The finished dish leaves a cooking cabinet in a drawer. This is the drawer's visible front, which also closes the steamy chamber behind it.

- Datum: the cabinet's left face, the top of the fixed rail below, and the outer front plane.
- Room: 129 mm high, up to the door above; 532 mm wide; the frame's face lies 27 mm behind the front plane.
- A flush pull with a pocket 141 × 42 mm, corner radius 15.9 mm and 21 mm deep, centred 285 mm across and 70 mm up. Its plate, 179 × 58 mm, lies on the front, centred 65 mm up.
- A dish tray 396 mm wide, centred 285 mm across, joins the back with its top 74 mm up, on both sides of a notch 170 mm wide that clears the pull's pocket; a drip strip joins the back 26 mm up.
- Two upright gaskets stand on the back, 65 to 70 and 498 to 503 mm across, and press on the frame.
- Opening pull: 24 N from the slides' detents; the tray carries 50 N.
- Wet, greasy, wiped daily. 300 a year.

A flat sheet this wide would flex at each pull and show its cut edges. I fold 1.21 mm stainless 304 into a shallow pan, 524 × 123 mm, with 24 mm flanges on all four sides. Laser, press brake and TIG welding make it without a special tool. Folding alone leaves its four corners open: a notch of 2.7 mm at the front and a slit of 0.3 mm between the flanges behind it, where grease collects and a wiping hand meets cut edges. So I have them welded shut after folding and ground flush, round to the bends' outside radius of 2.7 mm.

The height leaves 3 mm above and below. The flanges also stop 3 mm short of the frame, so the gaskets touch first and can be squeezed. Between the flanges the back stays flat for gaskets and tray.

The pull's opening is 141.4 × 42.4 mm with 16 mm corners. That gives the pocket 0.2 mm all round, and the pull's plate hides the cut. It sits 23 mm right of the panel's middle, because the pull is centred on the tray and the panel is not.

The part in CadQuery (millimetres):

```python
"""Drawer front. The origin is the middle of its outer face, 262 mm from the cabinet's left face and 64.5 mm above the rail; x points right, y up and z out of the cabinet."""

import cadquery as cq

SKIN = 1.21
BEND_R = 1.5  # inside radius on the brake
DOOR_W = 524
DOOR_T = 24
DRAWER_Z = (514, 637)
CENTRE = 285  # of the chamber, its pot and its windows
DRAWER_PULL_SLOT = (139, 30)
DRAWER_PULL_Z = 576
PULL_UNDERCUT = 10


def mid(pair):
    return (pair[0] + pair[1]) / 2


def span(pair):
    return pair[1] - pair[0]


def rounded_block(width, height, z, radius):
    """A block whose upright and top edges are rounded."""
    return (
        cq.Workplane("XY", origin=(0, 0, z[0]))
        .rect(width, height)
        .extrude(span(z))
        .edges("|Z or >Z")
        .fillet(radius)
    )


def pan(width, height, depth, t, r):
    """A sheet of that outer size under z = 0, with four flanges of that depth; its corners are welded after folding, and ground round and flush."""
    outside = rounded_block(width, height, (-depth, 0), r + t)
    inside = rounded_block(width - 2 * t, height - 2 * t, (-depth, -t), r)
    return outside.cut(inside)


drawer = pan(DOOR_W, span(DRAWER_Z), DOOR_T, SKIN, BEND_R)

pull_opening = (
    cq.Workplane("XY")
    .center(CENTRE - DOOR_W / 2, DRAWER_PULL_Z + PULL_UNDERCUT / 2 - mid(DRAWER_Z))
    .rect(DRAWER_PULL_SLOT[0] + 2.4, DRAWER_PULL_SLOT[1] + PULL_UNDERCUT + 2.4)
    .extrude(15, both=True)
    .edges("|Z")
    .fillet(16)
)

result = drawer.cut(pull_opening)
```
